Each stator slot of our small induction motor must be closed toward the rotor and its wires insulated there. Please design that closure. A motor has 24 slots, so we need 720,000 a year.

Radii are from the motor's axis. The slot mouth is 2.4 mm wide, between tooth tips that reach from radius 33.5 to 34.5. The rotor turns at radius 33.2. Behind the tips the slot is lined with film. Between the film's faces it is 4.1 mm wide at radius 34.5 and widens outward at 15° in all. The lining is 69 mm long and stands 2.5 mm out of the core at each end.

The slot must also hold 140 wires of 0.475 mm, at up to 220 V against the core. The inserting tool pushes the closure in from the end, together with the coils. Varnish follows. The insulation is class F, 155 °C.

The closure has to bridge a 2.4 mm mouth, survive being pushed in endwise, and take little room from the wires. A strip of 0.3 mm aramid paper, about 12 x 69 mm, does this when it is formed hot into a U. The curved section is much stiffer along its length than a flat strip, so it does not buckle so easily in the tool. Aramid also stands the 155 °C of class F.

The U's round back faces the rotor. It comes no nearer the axis than radius 34.5, level with the backs of the tooth tips and 1.3 mm from the rotor. Its legs lean 7.5° each, like the slot's walls, and lie flat on the lining for about 2.8 mm.  Because the slot narrows toward the rotor, the wedge jams rather than falling inward.

Its 69 mm length matches the lining, so the wires are covered all along. Varnish then bonds it in.

CAD program (OpenSCAD, mm):

```openscad
// Slot wedge.

$fn = 96;

BORE_R = 33.5;
STACK = 64;
SLOTS = 24;
TOOTH = 4.4;
SLOT_TOP = 46.5;
TOOTH_TIP = 1;
// the wedge is a U whose legs lie inside the liner's
LINER_T = 0.25;
LINER_CUFF = 2.5;
WEDGE_T = 0.3;
WEDGE_LAP = 2.5;
SLOT_HALF = 180 / SLOTS;
SLOT_FROM = BORE_R + TOOTH_TIP;
SLOT_CENTRE = (SLOT_TOP + TOOTH / 2) / (1 + sin(SLOT_HALF));
SLOT_R = SLOT_TOP - SLOT_CENTRE;
WEDGE_CENTRE = (SLOT_FROM - TOOTH / 2 - LINER_T) / (1 - sin(SLOT_HALF));
WEDGE_R = WEDGE_CENTRE - SLOT_FROM;
eps = 0.01;

// A round-bottomed slot along +x between parallel-sided teeth, round within the wedge.
module slot(inset = 0) {
    hull() {
        translate([WEDGE_CENTRE, 0]) circle(r = WEDGE_R + LINER_T - inset);
        translate([SLOT_CENTRE, 0]) circle(r = SLOT_R - inset);
    }
}

module wedge_section() {
    intersection() {
        difference() {
            slot(LINER_T);
            slot(LINER_T + WEDGE_T);
        }
        translate([SLOT_FROM - eps, -SLOT_R])
            square([WEDGE_CENTRE + WEDGE_LAP - SLOT_FROM + eps, 2 * SLOT_R]);
    }
}

translate([0, 0, -LINER_CUFF])
    linear_extrude(height = STACK + 2 * LINER_CUFF)
        wedge_section();
```
